Inside a gas-shielded welding torch, a live copper tube, Ø12, runs through a dead copper seat ring. We need a piece that centres the tube, insulates it and shuts the gas chamber to the rear.

X is measured forward from the ring's rear. The ring's bore is Ø15.4 from X = 11.5 to 13, where it opens into a flat floor. A steel tube ends at X = 11.5. The nozzle's rear end stands on the same floor, with a 20 mm bore, and must not clamp this piece. In front, a live tip holder ends at X = 16.5; a wave washer, 12.2 × 17 mm and 1.5 mm high when squeezed, sits between and pushes back with 8 to 15 N. Expect about 210 °C. Yearly need: 300.

At 210 °C few plastics that are easy to turn remain. PTFE does, and it insulates well. It creeps under load, so the shape has to keep real forces off it.

A short spigot, 1.5 mm long and Ø15.48, presses into the ring's 15.4 mm bore with 0.08 mm of grip. A flange 2 mm thick lies on the ring's floor and shuts the chamber; the washer keeps it there with a few newtons, even after the plastic has settled. The flange ends at X = 15, which leaves the washer its 1.5 mm.

Its Ø19.4 is wider than the washer and leaves 0.3 mm all round inside the nozzle, so the nozzle tightens on copper alone. The 12.1 mm bore slides over the tube and lets it grow with heat.

The model, in CadQuery:

```python
"""Nozzle insulator."""

import cadquery as cq

TUBE_D = 12
RING_BORE = 15.4
RING_FLOOR = 13
OUTER_TUBE_END = 11.5
INSULATOR_END = 15
INSULATOR_D = 19.4

# centres the inner tube and shuts the gas chamber; the nozzle doesn't touch it
result = (
    cq.Workplane("YZ", origin=(RING_FLOOR, 0, 0))
    .circle(INSULATOR_D / 2)
    .extrude(INSULATOR_END - RING_FLOOR)
    .faces("<X")
    .workplane()
    .circle((RING_BORE + 0.08) / 2)
    .extrude(RING_FLOOR - OUTER_TUBE_END)
    .faces("<X")
    .workplane()
    .hole(TUBE_D + 0.1)
    .faces("<X")
    .edges()
    .chamfer(0.3)
)
```
